A hand printing press stands on two cross feet screwed to a workbench. Its print surface overhangs the bench in front, so the front foot takes most of the load. Heights are from the bench top.

- The press's main beam, a steel tube 75 mm wide, crosses the middle of the foot at right angles. Its underside is 50 mm up, and it is joined there for good.
- Load from the beam: 750 N downwards, with a sideways tipping moment of 32 Nm when the printer presses near the edge of the print.
- It is held down by two 6 mm wood screws, driven straight down with the press in place.
- Indoor workshop; ink is wiped off with a wet rag.
- 2,000 needed a year.

The foot is a 50 mm spacer that must weld to a steel beam and let a screwdriver in. A 25 x 50 x 1.5 mm tube in S235, set on edge, gives the height directly. Under the beam its two walls carry 750 / (2 × 1.5 × 75) = 3.3 MPa from the downward load. The tipping moment adds 32,000 / (2 × 1.5 × 75² / 6) = 11.4 MPa at the beam's edge. That makes about 15 MPa, far below the steel's yield of 235 MPa.

The tipping moment shifts the load 32 / 0.75 = 43 mm off the middle. At 286 mm long, with its screws 131 mm out, the foot stays pressed to the bench on both sides.

Both ends are sawn at 30° from upright, longer at the bottom. The 7 mm screw holes, 12 mm from each end, go through the bottom wall only. The top wall starts 29 mm in, so each screw and its driver have open air above. The open ends also vent the tube for welding and powder coating.

The part in CadQuery (millimetres):

```python
"""Front foot."""

from math import radians, tan
import cadquery as cq

WALL = 1.5
FOOT_W, FOOT_H, FOOT_MITRE = 25, 50, 30
FRONT_FOOT_L = 286
BENCH_HOLE, BENCH_INSET = 7, 12


def tube(w, h, length, wall=WALL):
    outer = cq.Workplane("YZ").rect(w, h).extrude(length / 2, both=True).edges("|X").fillet(2 * wall)
    inner = (
        cq.Workplane("YZ")
        .rect(w - 2 * wall, h - 2 * wall)
        .extrude(length / 2, both=True)
        .edges("|X")
        .fillet(wall)
    )
    return outer.cut(inner)


length = FRONT_FOOT_L

slant = FOOT_H * tan(radians(FOOT_MITRE))
mitre = (
    cq.Workplane("XZ")
    .polyline([(-length / 2, 0), (length / 2, 0), (length / 2 - slant, FOOT_H), (slant - length / 2, FOOT_H)])
    .close()
    .extrude(FOOT_W, both=True)
)
bench_holes = (
    cq.Workplane("XY")
    .pushPoints([(BENCH_INSET - length / 2, 0), (length / 2 - BENCH_INSET, 0)])
    .circle(BENCH_HOLE / 2)
    .extrude(2 * WALL, both=True)
)
foot = tube(FOOT_W, FOOT_H, length).translate((0, 0, FOOT_H / 2)).intersect(mitre).cut(bench_holes)

result = foot
```
